- Rotating shell of a drone motor: carries the magnets round the stator and passes their torque to shaft and propeller.
- Heights are from the motor's mounting plane.
- Shaft: a 44 mm flange with its top at 63 mm, four M5 threads on a 32 mm circle, and a 17 mm pilot above it. The propeller hub goes on top, held by the same screws. It lies flat on the bell: a 48 mm disc with two opposite 46 mm eyes, centred 42 mm from the axis and midway between the screws, with 6.5 mm radii where they join.
- Magnet ring: 135 mm outside, from 24 to 58 mm, 0.53 kg, to be bonded.
- Coils: up to 61 mm high, within a radius of 60 mm.
- A controller 22 mm high stands 78 mm from the axis.
- Four M6 mounting screws with 10 mm heads lie underneath on a 44 mm square. They must be reachable with the hub fitted.
- 2,800 rpm, 35 N m peak; air must pass through; dusty.
- Yearly quantity: 480.

Magnets that run close to a stator need a seat true to the shaft. The 135 mm magnet seat and the 17 mm pilot are therefore turned in one chucking, from 6061-T6.

The skirt is 140 mm across, which leaves 8 mm to the controller. Its 2.5 mm wall could carry the magnet ring alone: at 2,800 rpm the ring pulls with about 475 N round the hoop, under 6 MPa. A lip above the seat stops the ring at its height.

The web is 5 mm thick and clamped between shaft flange and hub, so propeller thrust doesn't bend it. It lies 2 mm above the coils.

There are twelve 18 mm vents over the coils. The hub's eyes cover four of them almost wholly; the other eight let the air through, with 2,040 mm² open. Four 11 mm holes line up with the mounting screws, so the motor comes off whole with its hub in place. Four 5.5 mm holes for the hub's screws, twelve of 4.5 mm near the rim and six of 3 mm round the skirt complete the drilling.

The part in FreeCAD (millimetres):

```python
"""Motor bell."""

import FreeCAD as App
import Part
from FreeCAD import Vector
from math import cos, hypot, radians, sin

Z = Vector(0, 0, 1)
CLEAR = {3: 3.4, 4: 4.5, 5: 5.5, 6: 6.6, 8: 9}
motor_screws = [(x, y) for x in (-22, 22) for y in (-22, 22)]
bell_d, bell_low, bell_top, bell_web = 140, 18, 68, 5
magnet_ring_d = 135
magnet_z = 24
magnet_h = 34
bell_vents, bell_vent_d, bell_vent_circle, bell_rim_hole_d, bell_rim_circle = 12, 18, 104, 4.5, 125
skirt_holes, skirt_hole_d, skirt_hole_z = 6, 3, 60.5
bell_access_d = 11  # the foot screws pass here, so that a motor comes off whole
spigot_d = 17
hub_circle = 32


def seats(points, z, out=Z):
    """Places on a face, each with the direction pointing out of the material."""
    return [(Vector(x, y, z), out) for x, y in points]


def polar(r, angle):
    return r * cos(radians(angle)), r * sin(radians(angle))


def bore(places, d, depth):
    return [Part.makeCylinder(d / 2, depth, origin, out * -1) for origin, out in places]


def chamfered(profile):
    """A turned profile of corners (r, z) or (r, z, chamfer), as plain points."""
    points = []
    for k, (r, z, *size) in enumerate(profile):
        for other in (profile[k - 1], profile[(k + 1) % len(profile)]) if size else ():
            share = size[0] / hypot(other[0] - r, other[1] - z)
            points.append((r + (other[0] - r) * share, z + (other[1] - z) * share))
        if not size:
            points.append((r, z))
    return points


def turned(profile):
    points = [Vector(r, 0, z) for r, z in chamfered(profile)]
    face = Part.Face(Part.makePolygon(points + points[:1]))
    return face.revolve(Vector(0, 0, 0), Z, 360)


skirt_seats = [(Vector(*polar(bell_d / 2, a), skirt_hole_z), Vector(*polar(1, a), 0)) for a in range(0, 360, 360 // skirt_holes)]
web_z = bell_top - bell_web
bell_profile = [(magnet_ring_d / 2, bell_low, 0.5), (bell_d / 2, bell_low, 0.5), (bell_d / 2, bell_top, 2), (spigot_d / 2, bell_top), (spigot_d / 2, web_z, 0.5),
                (magnet_ring_d / 2 - 2, web_z), (magnet_ring_d / 2 - 2, magnet_z + magnet_h), (magnet_ring_d / 2, magnet_z + magnet_h)]
hub_screws = [polar(hub_circle / 2, a) for a in range(45, 360, 90)]

holes = bore(seats([polar(bell_vent_circle / 2, a) for a in range(15, 360, 360 // bell_vents)], bell_top), bell_vent_d, bell_web)
holes += bore(seats([polar(bell_rim_circle / 2, a) for a in range(0, 360, 360 // bell_vents)], bell_top), bell_rim_hole_d, bell_web)
holes += bore(seats(hub_screws, bell_top), CLEAR[5], bell_web)
holes += bore(seats(motor_screws, bell_top), bell_access_d, bell_web)
holes += bore(skirt_seats, skirt_hole_d, bell_web)

result = turned(bell_profile).cut(holes)
Part.show(result)
```
